Could you take the cloth that covers the back and both flanks of the thumb between two bands of an air-driven glove?

Datum: below the middle of the front band, level with the panel's lower edges. The back's outer face is 8 mm above it, and the thumb's cloth is 25 mm wide outside. The rear band lies 12 degrees back along a curve of 98.7 mm radius at that outer face, or 19 mm back at the edges. Plastic bases are sewn on at both bands, with seams 4.8 mm either side of each middle. Rings under the thumb are sewn to the lower edges.

The panel ahead tucks under this one's front end, and this one tucks under the panel behind; they are equally thick and should finish flush. As the thumb closes, the back must lengthen by 4 mm for about 4 N. It is worn on the skin. 60,000 a year.

Stretch comes first, so the panel is a thin stretch laminate, 1 mm thick. Between the needle rows of two bands there is 20.7 - 9.6 = 11 mm of free cloth, so 4 mm of lengthening is about 36%.

A flat piece would pucker over the shoulders of the thumb. I mould the cloth with heat over a last, let it cool there so that it doesn't spring back flat, and trim it at the seam, which gives it the curve along the thumb, 5 mm shoulders and two flanks down to the ring seams.

At the lower edges each end runs 3 mm past the middle of its band, so two panels overlap there by 6 mm for the seam that joins them. The ends are cut square to those edges while the bands lean 6 degrees, which takes 8 x sin 6° = 0.8 mm off each end over the back. That leaves an overlap of 4.3 mm there, so the seam must run along its middle, 2.2 mm from either end. The rear end is stepped in by one cloth thickness all round, to go inside the panel behind. It rises back to full size between 3.3 and 4.8 mm ahead of the rear band's middle, so the step is finished at the needle row and the free cloth lies flush.

The part in CadQuery (millimetres):

```python
"""Thumb panel."""

import math
import cadquery as cq

FOLDS, FOLD, LAND = 4, 3.4, 0.35
CURVE = 12
LAND_R = LAND / math.radians(CURVE / FOLDS)
SECTION_R = LAND_R + FOLD / 2 / math.sin(math.radians(CURVE / FOLDS / 2))
BAND = 8
DROP = 11  # from the bellows' axis to the cloth
FINGER_DROP = 19
NEEDLE_Y = 4.8
ARCH_R = SECTION_R + BAND / 2 / math.tan(math.radians(CURVE / 2))  # through the middles of the bands
FINGER_CLOTH = 1
THUMB_W = 25
SHOULDER_R = 5
PANEL_LAP, JOGGLE = 3, 3.3  # at its edge a panel runs this far past the middle of a band; the next lies under it, and rises from here to the needle groove
RIM_R = ARCH_R - FINGER_DROP
CHORD = cq.Location((0, 0, -FINGER_DROP)) * cq.Location((0, 0, 0), (1, 0, 0), CURVE / 2)  # the plane of a panel's edges, from the band ahead


def arched(radius, angle):
    """Along a digit's curve, whose centre lies that far toward the palm."""
    return cq.Location((0, 0, -radius)) * cq.Location((0, 0, 0), (1, 0, 0), -angle) * cq.Location((0, 0, radius))


def across(place):
    """The plane square to a place's y axis, facing the wrist."""
    return cq.Plane(place * cq.Location(cq.Plane.named("XZ")))


def digit_section(plane, width, inset):
    """Across a digit's back, that far inside its cloth, about the bellows' axis; the flanks run on below the joints."""
    side = width / 2 - inset
    top = -DROP - inset
    bottom = top - (2 * (FINGER_DROP - DROP) - inset)
    r = SHOULDER_R - inset
    return (
        cq.Workplane(plane)
        .moveTo(-side, bottom)
        .lineTo(-side, top - r)
        .tangentArcPoint((r, r), relative=True)
        .lineTo(side - r, top)
        .tangentArcPoint((r, -r), relative=True)
        .lineTo(side, bottom)
        .close()
    )


def digit_form(width, inset):
    """A length of a digit as a solid, about the plane of its panel's edges: stepped down at the rear."""
    ahead = CHORD.inverse
    ramp = [math.degrees((y + inset / 3) / (ARCH_R - DROP)) - CURVE for y in (JOGGLE, NEEDLE_Y)]
    low, high = (
        digit_section(across(ahead * arched(ARCH_R, angle)), width, depth)
        for angle, depth in zip(ramp, (inset + FINGER_CLOTH, inset))
    )
    step = cq.Workplane(obj=cq.Solid.makeLoft([low.val(), high.val()], True))
    behind = low.revolve(CURVE / 2, (0, -ARCH_R), (1, -ARCH_R))
    front = high.revolve(CURVE / 2 - ramp[1], (0, -ARCH_R), (-1, -ARCH_R))
    return step.union(behind).union(front)


width = THUMB_W

rear = 2 * RIM_R * math.sin(math.radians(CURVE / 2)) + PANEL_LAP
bounds = (
    cq.Workplane("XY")
    .box(2 * width, rear + PANEL_LAP, FINGER_DROP, centered=(True, False, False))
    .translate((0, -rear, 0))
)
cloth = digit_form(width, 0).intersect(bounds).cut(digit_form(width, FINGER_CLOTH))

result = cloth
```
